In a motor's holding brake, springs press an armature against this disc with 1,260 N, and the disc against a fixed plate. It has to hold 32 N m at standstill. The two steel faces are 8.2 mm apart when the brake is released, and 0.2 mm of that must stay as running gap. The fixed plate has an 80 mm bore. Three 9 mm spacers on a 112 mm circle pass outside the disc.

The disc slides on a steel hub with 30 teeth of module 2 and 20 degrees, 64 mm over the tips and 8 mm long. The hub is pushed in blind when the motor is closed, so its teeth must find their way. The disc turns at up to 2,000 rpm when free.

Friction counts most far from the axis, so the lining lies between 82 and 102 mm, as far out as the spacers allow, at a mean radius of 46 mm. Two faces then need a friction of 32 / (2 x 1,260 x 0.046) = 0.28. A phenolic lining compound should give 0.4 or more when dry, to be proved on run-in discs. The pressure is only 0.44 MPa.

The whole disc is pressed in that compound, teeth included, so there is no carrier to bond. Both linings are then faced to 8 mm, as thickness sets the running gap. The web inside them is 6 mm thick, 1 mm back from each face, so only the lining touches.

Over the last 1 mm on the hub's side the teeth taper to blunt points. The hub's teeth slide off them into the gaps while the shaft is turned by hand.

CAD program (CadQuery, mm):

```python
"""Friction disc."""

import math
import cadquery as cq

DISC_T = 8
DISC_D, LINING_BORE, DISC_WEB, DISC_LEAD = 102, 82, 6, 1
MODULE = 2
TEETH = 30


def polar(r, angle):
    return r * math.cos(math.radians(angle)), r * math.sin(math.radians(angle))


def involute_teeth(root, tip, thicker, z):
    """Outline of the hub's 20 degree teeth between two radii; one tooth lies on +x."""
    pitch_r, pressure = MODULE * TEETH / 2, math.radians(20)
    base = pitch_r * math.cos(pressure)

    def half_angle(r):
        a = math.acos(min(base / r, 1))
        return math.degrees((math.pi * MODULE / 2 + thicker) / (2 * pitch_r) + math.tan(pressure) - pressure - math.tan(a) + a)

    radii = (root, pitch_r, tip)
    teeth = cq.Workplane("XY", origin=(0, 0, z)).moveTo(*polar(root, -half_angle(root)))
    for k in range(TEETH):
        mid = k * 360 / TEETH
        rise, fall = ([polar(r, mid + side * half_angle(r)) for r in radii] for side in (-1, 1))
        teeth = (
            teeth.threePointArc(rise[1], rise[2])
            .threePointArc(polar(tip, mid), fall[2])
            .threePointArc(fall[1], fall[0])
            .threePointArc(polar(root, mid + 180 / TEETH), polar(root, mid + 360 / TEETH - half_angle(root)))
        )
    return teeth.close().val()


HUB_TIP_R, HUB_ROOT_R = MODULE * (TEETH / 2 + 1), MODULE * (TEETH / 2 - 1.25)
DISC_STOCK = 0.3


def friction_disc_moulding():
    step, low, high = (DISC_T - DISC_WEB) / 2, -DISC_STOCK, DISC_T + DISC_STOCK
    disc = (
        cq.Workplane("XZ")
        .polyline([
            (0, step),
            (LINING_BORE / 2 - 1, step),
            (LINING_BORE / 2 + DISC_STOCK, low),
            (DISC_D / 2, low),
            (DISC_D / 2 - 0.2, high),
            (LINING_BORE / 2 + DISC_STOCK, high),
            (LINING_BORE / 2 - 1, DISC_T - step),
            (0, DISC_T - step),
        ])
        .close()
        .revolve(360, (0, 0, 0), (0, 1, 0))
    )
    hub = cq.Solid.makeLoft(
        [
            involute_teeth(HUB_ROOT_R + 0.8, HUB_TIP_R + 0.4, 0.05, step),
            involute_teeth(HUB_ROOT_R + 0.9, HUB_TIP_R + 0.5, 0.25, DISC_T - step - DISC_LEAD),
            involute_teeth(HUB_ROOT_R + 1.6, HUB_TIP_R + 0.6, 1.5, DISC_T - step),  # the teeth are pointed toward the hub
        ],
        True,
    )
    return disc.cut(cq.Workplane(obj=hub))


result = friction_disc_moulding().intersect(cq.Workplane("XY").circle(DISC_D).extrude(DISC_T))  # both linings are faced
```
